This frame ties together the arms, hull, board and battery tray of a 142 g toy quadcopter that may fall 1 m; 120,000 are needed a year. From the craft's middle, with z = 0 under the arms, it takes 3 mm square tubes on the diagonals from r = 10 outward, each with a clamp screwed 4 mm either side at r = 30.5, z = 6; hull pillars of 3.7 mm at (±46, 0) and (0, ±32), z = 6.5, screwed from below; a board at z = 12.5 with screws at (0, ±14) and a notch of 1 mm radius at (19, 0); a tray screwed at (0, ±17.4), z = -11.1, and at (-22.7, 0), z = -1.2, whose battery latch, with its outside at y = -14.7 and its top at z = -3.1, needs a stop at x = 24 once it has bent out 2.7 mm; and a battery socket of 4 x 6.8 x 8 mm at (32, 5), facing down with its leads already on. A landing lifts each tube with 20 N at r = 127, and one pillar may take 30 N.

The tubes set the shape. Each lies in a channel 6.2 mm wide outside, with a 1.2 mm floor and two walls of about 1.5 mm, up to 11.2 mm deep in all. At the tube's inner end the section modulus is about 68 mm³, so 20 N x 117 mm gives 34 MPa, which is below the yield of ABS at about 41 MPa. A channel 5.4 mm wide, with walls of about 1.1 mm, would have only 51 mm³: the landing would put 46 MPa on it, and it would yield at about 18 N.

Two lips at r = 16 hold the tube down when the load reverses, and the 1.3 mm gap between them lets the leads pass as the tube is slid in. Core pins through the floor form the lips, so injection moulding needs no slides.

A T-shaped arm carries each pillar: 30 N x 38 mm / 29 mm³ = 39 MPa at the hub, which is close to yield. The pillars' towers are hollow from below, which sinks the screw heads, and each ends in a 1 mm cup that centres the pillar.

The board's screws are symmetrical, so a pin in its notch prevents fitting it the wrong way round. The battery socket's sleeve is slit for its leads.

CAD program (build123d, mm):

```python
"""Centre frame. The brief's z = 0, under the arms, is z = 38.5 (FRAME_TOP) here."""

from math import radians, tan
from build123d import *

UP = (Align.CENTER, Align.CENTER, Align.MIN)
DOWN = (Align.CENTER, Align.CENTER, Align.MAX)
DRAFT = 1  # moulded plastics
FINE_DRAFT = 0.6  # slim tubes and ribs
ARM_ANGLES = (225, 315, 45, 135)
WIRE_WAY = 2.3
BOOM = 3
BOOM_Z = 40
BOOM_ROOT = 10
BOOM_SEAT = BOOM + 0.06
SCREW_LONG = 6
PILOT = 1.3
CLEARANCE = 2
BOSS_D = 3.7
WALL = 1.2
FRAME_TOP = BOOM_Z - BOOM / 2
FRAME_Z = FRAME_TOP - WALL
FRAME_HUB_R, FRAME_ARM, FRAME_RIB, GIRDER_TOP = 8, 4.6, 1.2, 48.5
SADDLE_END, SADDLE_WIDE, SADDLE_TOP, SADDLE_RAMP = 34, 6.2, 44.5, 8  # the width gives the channels walls that bear a landing
LIP_R, LIP_LONG, LIP_SLIT, LIP_Z = 16, 4, 1.3, FRAME_TOP + BOOM_SEAT  # the boom's end slides under two lips, its leads pass between them
CLAMP_LONG = 7
CLAMP_SPAN = 8
CLAMP_R = SADDLE_END - CLAMP_LONG / 2
ANCHOR_X = 46
ANCHOR_Y = 32
ANCHOR_Z = 45
ANCHORS = ((-ANCHOR_X, 0), (ANCHOR_X, 0), (0, -ANCHOR_Y), (0, ANCHOR_Y))
TOWER_D, TOWER_BORE, TOWER_CUP = 5.7, 3.6, 1  # the screw's head lies deep in the tower, the anchor in its cup
POSTS = ((0, -17.4), (0, 17.4))
PEG_D, PEG_LONG = 2.8, 4.5  # under a clamp's boss; it stops the cell's latch before that is overbent
CELL = (45, 25, 8)
CELL_X = 4
CELL_END_PLAY = 0.4
CELL_SWELL = 0.9
CELL_Z = FRAME_Z - CELL_SWELL - CELL[2]
TRAY_FLOOR = 1
TRAY_Z, TRAY_FRONT = CELL_Z - TRAY_FLOOR, CELL_X - CELL[0] / 2 - CELL_END_PLAY
STOP_SCREW = (TRAY_FRONT - WALL - 2.6, 0)
POWER_AT, POWER_PLUG, POWER_SOCKET_LONG, POWER_LEAD_IN, POWER_PITCH, POWER_WIRE = (32, 5), (4, 6.8, 5.5), 8, 0.5, 2.6, 1.8
BOARD = (38, 35, 0.8)
BOARD_Z = 51
BOARD_SCREWS, BOARD_PROPS, BOARD_KEY = ((0, -14), (0, 14)), ((-19.4, 0), (18.7, 0)), (19, 0)


def slope(angle, run):
    return run * tan(radians(angle))


def boss(at, z, high, d=BOSS_D):
    """A drafted boss that stands on z, or hangs from it."""
    return Solid.make_cone(d / 2 + slope(DRAFT, abs(high)), d / 2, abs(high), Plane((*at, z), z_dir=(0, 0, high)))


def lip_core():
    """The pin that comes through the channel's floor to form the underside of the lips."""
    with BuildPart() as pin:
        with BuildSketch(Plane.XZ):
            half, run = LIP_LONG / 2, slope(6, LIP_Z - FRAME_Z)
            Polygon((LIP_R - half - run, FRAME_Z), (LIP_R + half + run, FRAME_Z), (LIP_R + half + 0.1, LIP_Z), (LIP_R - half - 0.1, LIP_Z), align=None)
        extrude(amount=SADDLE_WIDE / 2, both=True)
        with BuildSketch(Plane.XY.offset(LIP_Z)):
            Rectangle(2 * SADDLE_END, BOOM_SEAT + 0.1)
        extrude(amount=FRAME_Z - LIP_Z, taper=-FINE_DRAFT, mode=Mode.INTERSECT)
    return pin.part


def socket_core():
    """The pocket of the battery socket, which opens downward; its slit end leans, as a lead-in."""
    with BuildPart() as pocket:
        for z, play, lean in ((FRAME_Z, 0.1, POWER_LEAD_IN), (FRAME_Z + POWER_SOCKET_LONG, 0.02, 0)):
            with BuildSketch(Plane((POWER_AT[0], POWER_AT[1] + lean / 2, z))):
                Rectangle(POWER_PLUG[0] + 2 * play, POWER_PLUG[1] + 2 * play + lean)
        loft()
    return pocket.part


def frame_arm(reach, wide, tip, ramp):
    """A drafted wall from the middle out to reach, whose top falls along the ramp (from, to) to the tip's height."""
    with BuildPart() as arm:
        with BuildSketch(Plane.XY.offset(FRAME_TOP)):
            Rectangle(reach, wide, align=(Align.MIN, Align.CENTER))
        extrude(amount=GIRDER_TOP - FRAME_TOP, taper=FINE_DRAFT)
        with BuildSketch(Plane.XZ):
            Polygon((ramp[0], GIRDER_TOP), (ramp[1], tip), (reach + 1, tip), (reach + 1, GIRDER_TOP), align=None)
        extrude(amount=wide, both=True, mode=Mode.SUBTRACT)
    return arm.part


def pin_row(count, pitch):
    return [(k - (count - 1) / 2) * pitch for k in range(count)]


ramp_end = SADDLE_END - CLAMP_LONG - 0.5
with BuildPart() as saddle:
    add(frame_arm(SADDLE_END, SADDLE_WIDE, SADDLE_TOP, (ramp_end - SADDLE_RAMP, ramp_end)))
    add([boss((CLAMP_R, y), FRAME_TOP, SADDLE_TOP - FRAME_TOP) for y in pin_row(2, CLAMP_SPAN)])
with BuildPart() as channel:
    with BuildSketch(Plane.YZ):
        flank = [(BOOM_SEAT / 2 + slope(FINE_DRAFT, z - FRAME_TOP), z) for z in (FRAME_TOP, GIRDER_TOP)]
        Polygon(*flank, *[(-y, z) for y, z in reversed(flank)], align=None)
    extrude(amount=SADDLE_END + 1)
    # the crossing channel's wall runs through; then the boom's stop and the lips
    with BuildSketch(Plane.XY.offset(FRAME_TOP)):
        Rectangle(SADDLE_WIDE, SADDLE_WIDE)
    extrude(amount=GIRDER_TOP - FRAME_TOP, taper=FINE_DRAFT, mode=Mode.SUBTRACT)
    with Locations(*[(BOOM_ROOT, y, FRAME_TOP) for y in pin_row(2, WIRE_WAY + 1)]):
        Box(WALL, 1, BOOM - 0.2, align=(Align.MAX, Align.CENTER, Align.MIN), mode=Mode.SUBTRACT)
    with Locations(*[(LIP_R, y, LIP_Z) for y in pin_row(2, LIP_SLIT + 1.5)]):
        Box(LIP_LONG, 1.5, WALL, align=UP, mode=Mode.SUBTRACT)
    add(lip_core())
clamp_screws = [(p * Pos(CLAMP_R, y)).position for p in PolarLocations(0, 4, 45).locations for y in pin_row(2, CLAMP_SPAN)]
sleeve, sleeve_at = (POWER_PLUG[0] + 2.3, POWER_PLUG[1] + 2.3 + POWER_LEAD_IN), (POWER_AT[0], POWER_AT[1] + POWER_LEAD_IN / 2)
cup = ANCHOR_Z + TOWER_CUP
tower_foot = TOWER_D + 2 * slope(DRAFT, cup - FRAME_TOP)
with BuildPart() as frame:
    with BuildSketch(Plane.XY.offset(FRAME_Z)):
        Circle(FRAME_HUB_R)
        Rectangle(2 * ANCHOR_X, FRAME_ARM)
        Rectangle(FRAME_ARM, 2 * ANCHOR_Y)
        with PolarLocations(0, 2, 45, 180):
            Rectangle(2 * SADDLE_END, SADDLE_WIDE)
        with PolarLocations(CLAMP_R, 4, 45):
            SlotCenterToCenter(CLAMP_SPAN, BOSS_D + 0.4, rotation=90)
        with Locations(*ANCHORS):
            Circle(tower_foot / 2)
        with Locations(sleeve_at):
            RectangleRounded(*sleeve, 1)
    extrude(amount=WALL)
    # ribs to the towers of the anchors, channels of the booms
    for reach, turn in ((ANCHOR_X, 0), (ANCHOR_Y, 90)):
        with PolarLocations(0, 2, turn):
            add(frame_arm(reach, FRAME_RIB, ANCHOR_Z, (reach / 3, reach - TOWER_D / 2)))
    add([boss(at, FRAME_TOP, cup - FRAME_TOP, TOWER_D) for at in ANCHORS])
    with PolarLocations(0, 4, 45):
        add(saddle.part)
    with PolarLocations(0, 4, 45):
        add(channel.part, mode=Mode.SUBTRACT)
    with BuildSketch(Plane.XY.offset(FRAME_TOP)):
        Rectangle(BOOM_SEAT, BOOM_SEAT, rotation=45)
    extrude(amount=GIRDER_TOP - FRAME_TOP, taper=-FINE_DRAFT, mode=Mode.SUBTRACT)
    # bosses, props and key of the board; posts, boss and peg of the tray
    add([boss(at, FRAME_TOP, BOARD_Z - FRAME_TOP) for at in BOARD_SCREWS])
    with BuildSketch(Plane.XY.offset(FRAME_TOP)):
        with Locations(*BOARD_PROPS):
            SlotOverall(3.2, 2.2)
    extrude(amount=BOARD_Z - FRAME_TOP, taper=FINE_DRAFT)
    add(boss(BOARD_KEY, BOARD_Z, BOARD[2], 1.5))
    add([boss(at, FRAME_Z, TRAY_Z - FRAME_Z) for at in POSTS])
    add(boss(STOP_SCREW, FRAME_TOP, SCREW_LONG - 0.5))
    add(boss(tuple((Rot(0, 0, ARM_ANGLES[1]) * Pos(CLAMP_R, CLAMP_SPAN / 2)).position)[:2], FRAME_Z, -PEG_LONG, PEG_D))
    # sleeve of the battery socket, slit at one end for the pigtail
    with BuildSketch(Plane.XY.offset(FRAME_TOP)):
        with Locations(sleeve_at):
            RectangleRounded(*sleeve, 1)
    extrude(amount=POWER_SOCKET_LONG + 1 - WALL, taper=FINE_DRAFT)
    add(socket_core(), mode=Mode.SUBTRACT)
    with BuildSketch(Plane.XY.offset(FRAME_Z)):
        with Locations((POWER_AT[0], POWER_AT[1] - POWER_PITCH)):
            Rectangle(POWER_WIRE + 0.2, sleeve[1], align=(Align.CENTER, Align.MIN))
    extrude(amount=POWER_SOCKET_LONG + 1, taper=-FINE_DRAFT, mode=Mode.SUBTRACT)
    # holes of the screws
    with Locations(*[(p.X, p.Y, SADDLE_TOP) for p in clamp_screws], *[(x, y, BOARD_Z) for x, y in BOARD_SCREWS]):
        Cone(PILOT / 2 - 0.04, PILOT / 2 + 0.03, SCREW_LONG, align=DOWN, mode=Mode.SUBTRACT)
    with Locations(*[(x, y, TRAY_Z) for x, y in POSTS], (*STOP_SCREW, FRAME_Z)):
        Cone(PILOT / 2 + 0.03, PILOT / 2 - 0.04, SCREW_LONG - 0.4, align=UP, mode=Mode.SUBTRACT)
    with Locations(*[(x, y, FRAME_Z) for x, y in BOARD_SCREWS]):
        Cone(0.9, 0.8, BOARD_Z - FRAME_Z - SCREW_LONG - WALL, align=UP, mode=Mode.SUBTRACT)
    with Locations(*[(x, y, FRAME_Z) for x, y in ANCHORS]):
        Cone(TOWER_BORE / 2 + 0.1, TOWER_BORE / 2, ANCHOR_Z - WALL - FRAME_Z, align=UP, mode=Mode.SUBTRACT)
        Cylinder(CLEARANCE / 2, ANCHOR_Z - FRAME_Z, align=UP, mode=Mode.SUBTRACT)
    with Locations(*[(x, y, ANCHOR_Z) for x, y in ANCHORS]):
        Cone(BOSS_D / 2 + 0.05, BOSS_D / 2 + 0.2, TOWER_CUP, align=UP, mode=Mode.SUBTRACT)

result = frame.part
```
